Replaceable gripping jaw for a two-jaw lathe chuck. The user bores it to fit each job. Datum: middle of the outer end, on the serrations' pitch line; the outer end is 103 mm from the chuck's axis when open.

- Sits on a carrier 35 wide with 1.5 mm x 60 degree serrations.
- A locating tongue, 13.94 wide, rises 3.5 above the pitch line.
- Two M12 x 30 cap screws, 24 and 49 from the outer end, heads 18 x 12. The nut's thread runs from 3.5 above to 17 below the pitch line.
- Moves 3.7 inward and must not reach the axis. The chuck's rim is at 105 mm radius.
- Grips with 28.7 kN at standstill. Turns at up to 5,000 rpm, where every gram costs grip.
- We ship 1,200 a year; users also consume spares.

The user must be able to bore this jaw with ordinary tools, so it stays soft: C45 flat bar, sawn and milled in two set-ups, with no heat treatment.

- It is 95 mm long. The inner end stays 103 - 95 - 3.7 = 4.3 mm from the axis when closed, which leaves the most metal for boring. At 35 mm wide it matches the carrier, and its outer corners stay inside the rim.
- The height is 37 mm. The blank weighs 95 x 35 x 37 x 7.85e-6 = 0.97 kg before slot and holes; a taller one would cost more grip at speed. Slot and holes leave 0.80 kg, centred 54 mm from the axis when open. At 5,000 rpm, or 524 rad/s, that pulls outward with 0.80 x 0.054 x 524² = 11,900 N. The carrier, about 0.76 kg at 65 mm, adds 13,600 N, and nut and screws, 0.18 kg at 66 mm, add 3,300 N. Together that is 28.8 kN, as much as the whole grip, so at 5,000 rpm the chuck may let the work fly: the jaw as drawn misses that speed. With this jaw the chuck must be limited to 4,000 rpm, where the pull is 28.8 x 0.8² = 18.4 kN and 10.3 kN of grip is left, just over a third. The chuck's manual must give this limit and the grip against speed, and the user must set the speed by it.
- The screw heads sink 22 mm. That leaves 10 mm above them to machine away, and 10.5 mm of metal between head and slot.
- The slot is 14 mm wide and 4.5 mm deep, 1 mm clear of the tongue.
- The teeth have flat tips that stay off the opposite roots, so the flanks carry the grip.

The model, in build123d:

```python
"""Soft jaw. Origin: the middle of the outer end, on the serration's pitch line."""

from math import radians, tan
from build123d import *

EDGE = 0.5
CLEAR = {5: 5.5, 6: 6.6, 8: 9, 12: 13}
CBORE = {5: 10, 6: 11, 8: 14, 12: 19}
TOOTH_PITCH = 1.5
TOOTH_ANGLE = 60
TOOTH_TIP = 0.4
TOOTH_ROOT = TOOTH_PITCH / 4 / tan(radians(TOOTH_ANGLE / 2))  # tip and root count from the pitch line
SLOT_W, JAW_M, JAW_HOLES = 14, 12, 25
SOFT_L, SOFT_W, SOFT_H, SOFT_SLOT, SOFT_TEETH = 95, 35, 37, 4.5, 64
FIRST_HOLE = 24
SOFT_SINK = 22
JAW_BOLTS = [(-FIRST_HOLE, 0), (-FIRST_HOLE - JAW_HOLES, 0)]
DOWN = (Align.CENTER, Align.CENTER, Align.MAX)


def end_edges(piece, end):
    """The edges of the front (-1) or rear (0) face."""
    return piece.faces().sort_by(Axis.Z)[end].edges()


def screw_hole(m, sink):
    CounterBoreHole(CLEAR[m] / 2, CBORE[m] / 2, sink)


def countersink(mouth):
    Cone(0, mouth / 2, mouth / 2, align=DOWN, mode=Mode.SUBTRACT)


def serrate(x, z, count, way):
    """Cuts grooves from x inward about the pitch line z; way is 1 for teeth that point forward."""
    half = way * (TOOTH_ROOT + TOOTH_TIP) * tan(radians(TOOTH_ANGLE / 2))
    with Locations([(x - i * TOOTH_PITCH, z) for i in range(count)]):
        Polygon((0, -way * TOOTH_ROOT), (half, way * TOOTH_TIP), (-half, way * TOOTH_TIP), align=None)


with BuildPart() as jaw:
    with Locations((-SOFT_L / 2, 0, SOFT_H)):
        Box(SOFT_L, SOFT_W, SOFT_H + TOOTH_TIP, align=DOWN)
    chamfer(jaw.edges().filter_by(Axis.Z), EDGE)
    chamfer(end_edges(jaw, -1), EDGE)
    with Locations((-SOFT_L / 2, 0, SOFT_SLOT)):
        Box(SOFT_L, SLOT_W, SOFT_H, align=DOWN, mode=Mode.SUBTRACT)
    with Locations((0, 0, SOFT_H)), Locations(JAW_BOLTS):
        screw_hole(JAW_M, SOFT_SINK)
        countersink(CBORE[JAW_M] + 2 * EDGE)
    with BuildSketch(Plane.XZ):
        serrate(0, 0, SOFT_TEETH, -1)
    extrude(amount=SOFT_W, both=True, mode=Mode.SUBTRACT)

result = jaw.part
```
